- Job: middle of an underwater camera vehicle. It houses the wiring and ties hull to frame.
- Datum: centre of its rear face. Positions run forward, left, up, in mm.
- Front cup: M111 x 1, with a 112.2 bore for two 2 mm O-rings; it meets this part at 58 forward.
- Battery plug: 20.1 hole on the axis, 2.5 key at the top, nut inside.
- Battery studs: two, 7.8 across and 7.3 long, at 13 left and right, 45.8 down. M4 dog-point screws from below catch them at 3.7 forward.
- Electronics: four M3 standoffs on a 42 radius, 67.5° from the left and every 90°, seated at 9 forward.
- Ports: sixteen bulkheads, M8 to M16, all of 1 mm pitch, with flanges up to 19.
- Rails: 6 mm, at ±30.5 and ±55.7, joined by M3 studs between 2.5 and 9.5 forward.
- Loads: 1 MPa outside; 120 N along the axis.
- Salt water. 3,000 a year.

Sixteen sealed ports need flat faces on a round hull. I mill eight flats, 24 mm wide and 52 mm from the axis, with two ports each. The bore is 94 mm, so 5 mm of wall is left at each port: five turns of thread. At the front end of the flats the bore opens to 98 mm, which leaves 3 mm.

The material is 6061, forged with four ears, then turned, milled and hard anodised. The rail lugs reach 67.7 mm from the axis while the ring ends at 59.5; without forged ears, the blank would be a 136 mm bar, turned down to 119 mm or less nearly everywhere.

The floor is 3.8 mm thick inside a 9 mm ledge that seats the standoffs. Held at that ledge, its edge sees 0.75 x 1 x (37.5/3.8)² = 73 MPa.

Between the flats the wall would be 12.5 mm. Eight 20 mm scallops take that metal out and still leave about 4 mm at the flats' edges. The stud sockets are blind, so they need no seals.

The part in CadQuery (millimetres):

```python
"""Cabin body. z runs forward, x left and y up; the rear face is at z = 5."""

from math import acos, atan2, cos, degrees, hypot, radians, sin
import cadquery as cq

PITCH = {2: 0.4, 2.5: 0.45, 3: 0.5, 4: 0.7}  # ISO 261 coarse
HULL_R = 58
RING_R = 59.5
SPIGOT_R = 56.02
SEAL_ROOT_R = 54.5
SEAL_GROOVE = 2.65
HULL_THREAD = 111  # the front cup is screwed on by this joint, M111x1 behind two seals
END_SPIGOT = [(54.8, -16.5), (HULL_THREAD / 2, -15.8), (HULL_THREAD / 2, -9.6), (SPIGOT_R, -9), (SPIGOT_R, 0), (HULL_R, 0)]
END_SEALS = (-3, -6.8)
END_GROOVES = [*((SEAL_ROOT_R, 56.2, z, SEAL_GROOVE) for z in END_SEALS), (54.7, 56.2, -10.6, 2)]
CABIN_REAR, CABIN_LEDGE, RING_FRONT, CABIN_SEAM, CABIN_BORE_R = 5, 14, 59, 63, 47
CABIN_FRONT = CABIN_SEAM - END_SPIGOT[0][1]
CABIN_FLOOR = 8.8
COUPLER_THREAD = 20
COUPLER_HOLE = 20.1
KEY_D = 2.5  # a half-round notch at the top of its hole clocks the battery plug
LOCKS, LOCK_X, LOCK_SEAT, LOCK_NOTCH = ((13, -45.8), (-13, -45.8)), 8.7, 56, 8
LOCK_THREAD = 4
LOCK_HOLE_D = 8.2
LOCK_HOLE_DEPTH = 7.7
LOCK_LEAD_IN = 0.4
SCALLOP_D, SCALLOP_R, SCALLOP_FLOOR = 20, 41.8, 14.3  # between the flats; they bring the vehicle level and neutral
CABIN_OUTSIDE = [(HULL_R, CABIN_REAR), (RING_R, 6.5), (RING_R, 58.6), (59.1, RING_FRONT), (HULL_R, RING_FRONT), (HULL_R, 62.6), (57.6, CABIN_SEAM),
                 *((r, CABIN_SEAM - z) for r, z in END_SPIGOT[-2::-1])]
CABIN_INSIDE = [(COUPLER_HOLE / 2, CABIN_REAR), (COUPLER_HOLE / 2, CABIN_FLOOR), (37.5, CABIN_FLOOR), (38.5, CABIN_LEDGE),
                (CABIN_BORE_R, CABIN_LEDGE), (CABIN_BORE_R, 55.5), (49, 56.5), (49, 60), (52, 62), (52, 79), (52.5, CABIN_FRONT)]
CABIN_GROOVES = [(inner, outer, CABIN_SEAM - z, width) for inner, outer, z, width in END_GROOVES]
FLAT_R, FLAT_WIDTH, FLAT_SPAN, FLAT_CORNERS = 52, 24, (9.5, RING_FRONT + 0.2), (10, 1.6)  # the square front corners keep the cutter's radius
EDGE_BREAK, BREAK_INSET, BREAK_ANGLE = 0.3, 0.5, 10  # round each flat; the bevel of its front edge runs that far to each side and blunts the corners
PORT_AFT, PORT_FORE, SOCKET_AFT, SOCKET_FORE, VALVE_AFT, VENT_FORE = 19.5, 49, 22, 48, 18.5, 45
VALVE_THREAD, PLUG_THREAD, SOCKET_THREAD, CARD_THREAD = 8, 10, 12, 16  # all of 1 mm pitch
LEAD_ANGLES = (45, 135, 225, 315)
TOP = 90
KEEL = 270
PORTS = {**{angle: ((PORT_AFT, PLUG_THREAD), (PORT_FORE, PLUG_THREAD)) for angle in (*LEAD_ANGLES, 180)},
         0: ((SOCKET_AFT, CARD_THREAD), (PORT_FORE, PLUG_THREAD)), TOP: ((SOCKET_AFT, SOCKET_THREAD), (SOCKET_FORE, SOCKET_THREAD)),
         KEEL: ((VALVE_AFT, VALVE_THREAD), (VENT_FORE, PLUG_THREAD))}
LUG_SPAN, LUG_R, LUG_FILLET = (7.5, 14.5), 4.2, 1.6
RAIL_Y = 30.5
RAIL_Z = 55.7
RAIL_HOLE = 3.2
POST_R = 42
STACK_TURN = 22.5
POST_THREAD_DEPTH = 5.8
AXIS = ((0, 0, 0), (0, 0, 1))


def polar(r, angle, z=0):
    return cq.Vector(r * cos(radians(angle)), r * sin(radians(angle)), z)


def half_section(points):
    """The sketch that a round piece is revolved from."""
    return cq.Workplane("XZ").polyline(points).close()


def to_axis(points):
    return half_section([(0, points[0][1]), *points, (0, points[-1][1])])


def groove(inner, outer, middle, width):
    low, high = middle - width / 2, middle + width / 2
    return half_section([(inner, low), (outer, low), (outer, high), (inner, high)])


def tapped_hole(d, depth):
    """A blind thread down from z = 0, with the run-out and point of its drill."""
    core, end = (d - PITCH[d]) / 2, depth + 1.6 * PITCH[d]
    return half_section([(0, -end - 0.6 * core), (core, -end), (core, -depth), (d / 2, -depth), (d / 2, 0), (0, 0)]).revolve()


def port_plane(angle, z):
    return cq.Plane(origin=polar(FLAT_R, angle, z), xDir=(0, 0, 1), normal=polar(1, angle))


def lock_seat(across):
    """Where the head of a lock screw bears; z points down."""
    return cq.Plane(origin=(across, -LOCK_SEAT, LOCK_X), xDir=(0, 0, 1), normal=(0, -1, 0))


def flat_cutter():
    """The room over the recessed flat on the left."""
    return (
        cq.Workplane("YZ", origin=(FLAT_R, 0, 0))
        .center(0, sum(FLAT_SPAN) / 2)
        .rect(FLAT_WIDTH, FLAT_SPAN[1] - FLAT_SPAN[0])
        .extrude(RING_R - FLAT_R + 1)
        .edges("|X and <Z").fillet(FLAT_CORNERS[0])
        .edges("|X and >Z").fillet(FLAT_CORNERS[1])
    )


def front_edge_break():
    """The bevel along the front edge of the left flat."""
    root, along, height = HULL_R - EDGE_BREAK - BREAK_INSET, FLAT_SPAN[1] - BREAK_INSET, 3
    bevel = (
        half_section([(root, along), (root + height, along - height), (root + height, along + height)])
        .revolve(2 * BREAK_ANGLE)
        .rotate(*AXIS, -BREAK_ANGLE)
    )
    for angle in (BREAK_ANGLE, -BREAK_ANGLE):
        bevel = bevel.union(cq.Workplane(obj=cq.Solid.makeCone(0, height, height, polar(root, angle, along), cq.Vector(1, 0, 0))))
    return bevel


def lug_plate():
    """A disc with the four rail lugs, each blended into the ring."""
    reach, to_ring, to_lug = hypot(RAIL_Y, RAIL_Z), RING_R + LUG_FILLET, LUG_R + LUG_FILLET
    first = degrees(atan2(RAIL_Z, RAIL_Y))
    spread = degrees(acos((reach**2 + to_ring**2 - to_lug**2) / (2 * reach * to_ring)))
    points = []  # where the arcs meet
    for angle in (first, 180 - first, 180 + first, 360 - first):
        lug = polar(reach, angle)
        before, after = (lug + (polar(to_ring, a) - lug) * (LUG_R / to_lug) for a in (angle - spread, angle + spread))
        points += [polar(RING_R, angle - spread), before, after, polar(RING_R, angle + spread)]
    outline = (
        cq.Workplane("XY", origin=(0, 0, LUG_SPAN[0]))
        .moveTo(points[-1].x, points[-1].y)
        .threePointArc((RING_R, 0), points[0])
    )
    for point in points[1:]:
        outline = outline.tangentArcPoint(point, relative=False)
    return outline.close().extrude(LUG_SPAN[1] - LUG_SPAN[0])


cabin = to_axis([*CABIN_OUTSIDE[:2], (RING_R, CABIN_FRONT)]).revolve().rotate(*AXIS, STACK_TURN)
cabin = cabin.union(lug_plate())

flat = flat_cutter()
for angle in PORTS:
    cabin = cabin.cut(flat.rotate(*AXIS, angle))
outer_face = max(cabin.faces().vals(), key=lambda f: f.Area())
rims = sorted(outer_face.innerWires(), key=lambda w: w.Length())[-len(PORTS):]
cabin = cabin.newObject([edge for rim in rims for edge in rim.Edges()]).chamfer(EDGE_BREAK)

beyond = [(RING_R + 1, CABIN_FRONT), (RING_R + 1, CABIN_OUTSIDE[2][1] - 1)]
cabin = cabin.cut(half_section([*CABIN_OUTSIDE[3:], *beyond]).revolve().rotate(*AXIS, STACK_TURN))
bevel = front_edge_break()
for angle in PORTS:
    cabin = cabin.cut(bevel.rotate(*AXIS, angle))

cabin = cabin.cut(to_axis(CABIN_INSIDE).revolve())
for sizes in CABIN_GROOVES:
    cabin = cabin.cut(groove(*sizes).revolve())

for angle, ports in PORTS.items():
    for z, thread in ports:
        cabin = cabin.cut(cq.Workplane(port_plane(angle, z)).circle(thread / 2).extrude(-7))

cabin = cabin.cut(
    cq.Workplane("XY", origin=(0, COUPLER_THREAD / 2, CABIN_REAR)).circle(KEY_D / 2).extrude(CABIN_FLOOR - CABIN_REAR)
)

rear = cq.Workplane(cq.Plane(origin=(0, 0, CABIN_REAR), xDir=(1, 0, 0), normal=(0, 0, -1)))  # its y points down
cabin = (
    cabin.copyWorkplane(rear)
    .pushPoints([(across, -high) for across, high in LOCKS])
    .cskHole(LOCK_HOLE_D, LOCK_HOLE_D + 2 * LOCK_LEAD_IN, 90, LOCK_HOLE_DEPTH)
)
for across, high in LOCKS:
    seat = cq.Workplane(lock_seat(across))
    cabin = cabin.cut(seat.center(-LOCK_NOTCH / 2, 0).slot2D(2 * LOCK_NOTCH, LOCK_NOTCH).extrude(RING_R - LOCK_SEAT))
    cabin = cabin.cut(cq.Workplane(lock_seat(across)).circle(LOCK_THREAD / 2).extrude(-(LOCK_SEAT + high)))

scallop = cq.Workplane("XY", origin=(-SCALLOP_R, 0, SCALLOP_FLOOR)).circle(SCALLOP_D / 2).extrude(CABIN_FRONT)
for angle in PORTS:
    cabin = cabin.cut(scallop.rotate(*AXIS, angle + STACK_TURN))

cabin = cabin.cut(
    cq.Workplane("XY", origin=(0, 0, LUG_SPAN[0]))
    .rarray(2 * RAIL_Y, 2 * RAIL_Z, 2, 2)
    .circle(RAIL_HOLE / 2)
    .extrude(LUG_SPAN[1] - LUG_SPAN[0])
)

post_hole = tapped_hole(3, POST_THREAD_DEPTH)
for angle in LEAD_ANGLES:
    cabin = cabin.cut(post_hole.translate(polar(POST_R, angle + STACK_TURN, CABIN_LEDGE)))

result = cabin
```
